The rod links the piston of a 20 mm air cylinder to a screwed-in end piece that carries the tool plate. Measure from the face that meets the end piece.

- End piece: M6 shank, 9.5 mm long, its first 2 mm not fully threaded.
- Piston: 12 mm long with a 6 mm bore; it bears on a shoulder at 117.4 mm.
- Thin M6 nut behind the piston, 3 mm high, tightened to 3 N m.
- Between them the rod slides in a PTFE-lined bush of 10 mm bore and a polyurethane lip seal whose lip measures 9.6 mm when free. Both are pushed on from the end-piece end and must not be damaged.
- Thrust up to 314 N, and blows of 1,150 N in either direction. Separate guides take the side load.
- Filtered air, 2 to 10 bar, in a dry hall.
- 5,000 a year.

Only a soft seal and a PTFE-lined bush rub on the rod, and it takes no side load. Free-machining stainless 303 is therefore enough without hardening. It is turned at both ends and ground centreless to 9.96 mm, which leaves 0.04 mm of running play.

The front end has no outside thread. A 15° cone starts at 9 mm, below the lip's free 9.6 mm, so seal and bush slide on without a cut. The M6 thread for the end piece is inside, 11 mm deep, behind a 2 mm run-out bore of 6.2 mm.

The rear stub is 15.8 mm long: 12 mm of piston, 3 mm of nut and 0.8 mm over. Its last 6 mm are threaded, so the thread starts 2.2 mm inside the piston and the nut can clamp fully. A blow puts 1,150 / 20.1 = 57 N/mm² on the M6 section.

The model, in build123d:

```python
"""Piston rod. Tapped M6 for the rod end at z = 0; M6 for the piston nut on the stub."""

from math import tan, radians
from build123d import *

BORE = 20
STROKE = 100
ROD_D = 10
YOKE_GAP = 2  # yoke to housing after the nominal stroke
PLAY = 0.04  # running and slip fits, off the shaft
LEAD_IN, SMALL_LEAD_IN = 0.4, 0.2
M6 = (6, 1, 5)
TAP_ROOM = 2.5  # drilled beyond a blind thread
CLIP_T = 1
FRONT_CLIP_DEPTH = 6
ROD_BUSH = (ROD_D, 12, 5)  # ISO 3547
STUB_D = M6[0]
GUIDE_RING = (17, BORE, 2.5)  # bore, outside, width
RING_PLAY = 0.1  # the guide ring's, in the bore and between its flanks
MAGNET = (10, 15, 2)  # bore, outside, width: it lies under the guide ring
MAGNET_HUB_L = MAGNET[2] + RING_PLAY  # the nut clamps the halves through this hub, not through magnet or guide ring
FRONT_LAND, MIDDLE_LAND, REAR_LAND = 1.4, 1.2, 1.5
PISTON_GROOVE_W = 2.5
NECK_W = 0.8
LIP_W = 0.6
RING_SEAT_Z = GUIDE_RING[2] - MAGNET[2]
PISTON_GROOVE_Z = MAGNET_HUB_L + MIDDLE_LAND
FRONT_FACE_Z = RING_SEAT_Z + FRONT_LAND
REAR_FACE_Z = PISTON_GROOVE_Z + PISTON_GROOVE_W + REAR_LAND
FRONT_HALF_L = FRONT_FACE_Z + NECK_W + LIP_W
REAR_HALF_L = REAR_FACE_Z + NECK_W + LIP_W
CUSHION_T = 2.7
RIM_T = 0.9
ROD_GROOVE_W = 3.15
WEB_T = 0.8
BUSH_SUNK = 0.25  # keeps the rod bush clear of the piston's hub
ROD_BUSH_Z = RIM_T + ROD_GROOVE_W + WEB_T
FRONT_CAP_X = FRONT_CLIP_DEPTH + CLIP_T
FRONT_CAP_L = ROD_BUSH_Z + ROD_BUSH[2] + BUSH_SUNK
PISTON_X = FRONT_CAP_X + FRONT_CAP_L + CUSHION_T + FRONT_FACE_Z
COLLAR_L = 5
KEY_SEAT_DEPTH = 2
YOKE_X = -(STROKE + YOKE_GAP)
KEY_SEAT_X = YOKE_X - KEY_SEAT_DEPTH
PISTON_NUT = (M6[0], 10, 3)  # ISO 4035, tightened to 3 N m
ROD_CONE_D, ROD_CONE_ANGLE = 9, 15  # leads the rod into its bush and seal
ROD_CONE_L = (ROD_D - PLAY - ROD_CONE_D) / 2 / tan(radians(ROD_CONE_ANGLE))
ROD_THREAD = 11  # M6, for the rod end
RUN_OUT_D, RUN_OUT_L = 6.2, 2  # clears the run-out of the rod end's thread
ROD_X = KEY_SEAT_X + COLLAR_L
ROD_L = PISTON_X - FRONT_HALF_L - ROD_X
STUB_PAST_NUT, STUB_THREAD, STUB_CHAMFER = 0.8, 6, 0.6
STUB_L = FRONT_HALF_L + REAR_HALF_L + PISTON_NUT[2] + STUB_PAST_NUT
UP = (Align.CENTER, Align.CENTER, Align.MIN)
DOWN = (Align.CENTER, Align.CENTER, Align.MAX)


def rims(part, d, *heights):
    """The round edges of that diameter at those heights."""
    rounds = part.edges().filter_by(GeomType.CIRCLE)
    return [e for e in rounds if abs(2 * e.radius - d) < 1e-3 and any(abs(e.arc_center.Z - z) < 1e-3 for z in heights)]


def chamfered_hole(d, depth, lead_in=LEAD_IN):
    Hole(d / 2, depth)
    Cone(d / 2, d / 2 + lead_in, lead_in, align=DOWN, mode=Mode.SUBTRACT)


with BuildPart() as rod:
    Cone(ROD_CONE_D / 2, (ROD_D - PLAY) / 2, ROD_CONE_L, align=UP)
    with Locations((0, 0, ROD_L)):
        Cylinder((ROD_D - PLAY) / 2, ROD_L - ROD_CONE_L, align=DOWN)
    with Locations((0, 0, ROD_L + STUB_L)):
        Cylinder((STUB_D - PLAY) / 2, STUB_L, align=DOWN)
        Cylinder(M6[0] / 2, STUB_THREAD, align=DOWN)
    chamfer(rims(rod.part, M6[0], ROD_L + STUB_L), STUB_CHAMFER)
    with Locations(Rotation(180, 0, 0)):
        chamfered_hole(RUN_OUT_D, RUN_OUT_L, SMALL_LEAD_IN)
        Hole(M6[0] / 2, ROD_THREAD)
        Hole(M6[2] / 2, ROD_THREAD + TAP_ROOM)

result = rod.part
```
